- Muffles the exhaust of a hand-held air motor and keeps grit out of it.
- Datum: the motor's axis; z = 0 at the motor cylinder's front end; +Y toward the exhaust.
- Housing bore: 41.0 mm. Three slots leave it at +Y, each 3.3 mm wide and 17 mm long, at X = -5.4, 0 and 5.4, z = 3.3 to 20.3.
- End plates close the space at z = 0 and 30.
- The cylinder inside the bore can be recessed to suit. A 3 mm steel pin lies under the recess, with its top 18.3 mm from the axis.
- From z = 3 to 20.5 the cylinder has a waist, whose surface is 15.8 mm from the axis at +Y. The exhaust air reaches the part through the space round it.
- Vent passages in the cylinder's rim begin 30 degrees to each side of +Y.
- Pulsing exhaust air with oil mist passes outward through the part.
- 8,000 a year. Fitted by hand, without glue or screws.

Between the steel pin and the bore there is 2.2 mm, so the pad is 2 mm thick. Coarse felt suits it: it breaks up the pulses and stops grit, but lets oily air through.

The slots reach 7.1 mm to each side. The pad spans 25 degrees each way, or 8.7 mm at the bore, so it overlaps them by 1.6 mm and air can't slip round the edge. It also stays clear of the vent passages at 30 degrees.

It is 29.9 mm long and fills the space between the end plates with 0.1 mm to spare. The plates hold it lengthwise. The recess holds it sideways and from below at its ends, over 3 mm at the front and 9.5 mm at the rear. Across the waist between them the pin, 0.2 mm under it, keeps it from sagging, and the exhaust air presses it outward against the bore. So it needs no fixing.

A steel-rule die cuts it as a plain rectangle from flat sheet. It takes its curve when it is laid in.

CAD program (CadQuery, mm):

```python
"""Silencer. Coarse felt under the exhaust slots; it also keeps grit out."""

from math import cos, radians, sin
import cadquery as cq

CYLINDER_L = 30
MOTOR_BORE = 41
FELT_T = 2
FELT_ANGLE = 50
END_PLAY = 0.05
ROTOR_L = CYLINDER_L - 2 * END_PLAY


def polar(r, angle):
    return (r * cos(radians(angle)), r * sin(radians(angle)))


outer_r = MOTOR_BORE / 2
inner_r = outer_r - FELT_T
start = 90 - FELT_ANGLE / 2
end = 90 + FELT_ANGLE / 2

felt = (
    cq.Workplane("XY")
    .moveTo(*polar(inner_r, start))
    .lineTo(*polar(outer_r, start))
    .threePointArc((0, outer_r), polar(outer_r, end))
    .lineTo(*polar(inner_r, end))
    .threePointArc((0, inner_r), polar(inner_r, start))
    .close()
    .extrude(ROTOR_L)
)

result = felt
```
